- Foot of one tower of a desktop 3D printer. It joins two guide rods, a stepper and the base plate.
- Datum: midway between the rods at table height; Y points outward, Z up.
- Rods: 8 mm, upright at X ±30, Y 0, standing on the table. They must be held fast and be removable.
- Base plate: underside at Z 44, with M4 screws from above at X ±30, Y −12 and −47.
- Stepper: 42.3 mm square and 48 mm long, axis at X 0, Z 22, face at Y −10, shaft outward. Pilot 22 x 2; M3 threads 4.5 deep on a 31 mm square.
- Pulley: 16 mm hub from Y −6.5, 32 mm flanges from Y −0.5 to 8.5.
- The belt pulls the shaft up with 50 N at Y 4. A third of 10 kg rests here.
- The motor may reach 60 °C.
- 150 a year.

The bracket has to tie rods, motor and plate together within 44 mm of height. At 150 a year I print it, in PETG, because PLA would soften at 60 °C.

A 5 mm web carries the motor. Its screw seats are 4 mm thick, so an M3x8 takes 4 mm of the 4.5 mm thread. The pilot's opening is 22.4 mm and also clears the pulley's hub.

Each rod sits in a reamed 8 mm bore, split by a 1.5 mm slit that three M3 screws close onto captive nuts. The belt's pull tips the motor with 50 N × 14 mm = 0.7 N m. Two 5 mm fins run back to the rear plate screws to resist that, and leave 6 mm beside the motor, or just under 3 mm at their screw bosses. The plate's screws go into heat-set inserts.

It prints upside down on the plate's face. The fins then shrink as they rise, and the teardrop point of the pilot's opening needs no support.

CAD program (CadQuery, mm):

```python
"""Motor bracket."""

import math
import cadquery as cq

ROD_D, ROD_PITCH = 8, 60
ROD_XS = (-ROD_PITCH / 2, ROD_PITCH / 2)
LEAD_IN = 0.5
M3_CLEAR = 3.4
M4_INSERT = (5.6, 6)
INSERT_ROOM = 4
M3_HEAD_ROOM = 6.5
M3_NUT_POCKET = 5.7
BASE_Z = 44
WEB_IN, WEB_OUT, WEB_FILLET = -10, -5, 3
CLAMP_W, CLAMP_TIP, CLAMP_SLIT = 12, 12.5, 1.5
CLAMP_SCREW_Y, CLAMP_SCREW_PITCH, CLAMP_NUT_SINK = 8, 14, 1.5
BOSS_Y, FIN_BOSS_Y = -12, -47
FIN_BOSS_R, FIN_BOSS_H, FIN_T = 6, 8, 5
MOTOR_Z = BASE_Z / 2
MOTOR_CLAMP_ZS = [MOTOR_Z + k * CLAMP_SCREW_PITCH for k in (-1, 0, 1)]
MOTOR_HOLES = 31
PILOT_HOLE = 22.4
MOTOR_SCREW_SEAT = 4  # an M3x8 ends 0.5 off the floor of the motor's thread
MOTOR_CORNERS = [(i * MOTOR_HOLES / 2, j * MOTOR_HOLES / 2) for i in (-1, 1) for j in (-1, 1)]


def rod_clamps(bottom, top, screw_zs):
    """A web, two split rod clamps, and two bosses for the plate's screws."""
    half = (ROD_PITCH + CLAMP_W) / 2
    inner = half - CLAMP_W
    height = top - bottom
    plan = cq.Workplane("XY", origin=(0, 0, bottom))

    gap = (
        plan.center(0, WEB_OUT + CLAMP_TIP)
        .rect(2 * inner, 2 * CLAMP_TIP)
        .extrude(height)
        .edges("|Z and <Y")
        .fillet(WEB_FILLET)
    )
    body = (
        plan.center(0, (WEB_IN + CLAMP_TIP) / 2)
        .rect(2 * half, CLAMP_TIP - WEB_IN)
        .extrude(height)
        .cut(gap)
        .union(plan.pushPoints([(x, WEB_IN) for x in ROD_XS]).rect(CLAMP_W, 2 * (WEB_IN - BOSS_Y)).extrude(height))
        .union(plan.pushPoints([(x, BOSS_Y) for x in ROD_XS]).circle(CLAMP_W / 2).extrude(height))
    )

    rods = plan.pushPoints([(x, 0) for x in ROD_XS]).circle(ROD_D / 2).extrude(height)
    body = (
        body.cut(rods)
        .edges("%CIRCLE")
        .edges(cq.selectors.RadiusNthSelector(1))  # between the web's fillets and the bosses
        .chamfer(LEAD_IN)
    )
    slits = plan.pushPoints([(x, CLAMP_TIP / 2) for x in ROD_XS]).rect(CLAMP_SLIT, CLAMP_TIP).extrude(height)
    inserts = (
        cq.Workplane("XY", origin=(0, 0, top))
        .pushPoints([(x, BOSS_Y) for x in ROD_XS])
        .circle(M4_INSERT[0] / 2)
        .extrude(-(M4_INSERT[1] + INSERT_ROOM))
    )

    # each screw's hole and nut pockets run across both clamps
    screws = cq.Workplane("ZY").pushPoints([(z, CLAMP_SCREW_Y) for z in screw_zs])
    screw_holes = screws.circle(M3_CLEAR / 2).extrude(half, both=True)
    nuts = screws.polygon(6, M3_NUT_POCKET / math.cos(math.pi / 6)).extrude(inner + CLAMP_NUT_SINK, both=True)
    return body.cut(slits).cut(inserts).cut(screw_holes).cut(nuts)


bracket = rod_clamps(0, BASE_Z, MOTOR_CLAMP_ZS)

root = BOSS_Y - CLAMP_W / 2 + 1
for x in ROD_XS:
    fin = (
        cq.Workplane("YZ", origin=(x, 0, 0))
        .polyline([(root, 1), (root, BASE_Z), (FIN_BOSS_Y, BASE_Z), (FIN_BOSS_Y, BASE_Z - FIN_BOSS_H)])
        .close()
        .extrude(FIN_T / 2, both=True)
    )
    boss = cq.Workplane("XY", origin=(x, FIN_BOSS_Y, BASE_Z))
    bracket = (
        bracket.union(fin)
        .union(boss.circle(FIN_BOSS_R).extrude(-FIN_BOSS_H))
        .cut(boss.circle(M4_INSERT[0] / 2).extrude(-(FIN_BOSS_H + FIN_BOSS_R)))
    )

# NEMA 17 face; the pilot's hole is a teardrop, so that it prints without support
face = cq.Workplane("XZ", origin=(0, WEB_OUT, MOTOR_Z))
t = PILOT_HOLE / 2 * math.sqrt(0.5)
pilot = (
    face.moveTo(0, -2 * t)
    .lineTo(t, -t)
    .threePointArc((0, PILOT_HOLE / 2), (-t, -t))
    .close()
    .extrude(WEB_OUT - WEB_IN)
)
motor_screws = face.pushPoints(MOTOR_CORNERS).circle(M3_CLEAR / 2).extrude(WEB_OUT - WEB_IN)
motor_heads = (
    face.pushPoints(MOTOR_CORNERS).circle(M3_HEAD_ROOM / 2).extrude(WEB_OUT - WEB_IN - MOTOR_SCREW_SEAT)
)
bracket = bracket.cut(pilot).cut(motor_screws).cut(motor_heads)

result = bracket
```
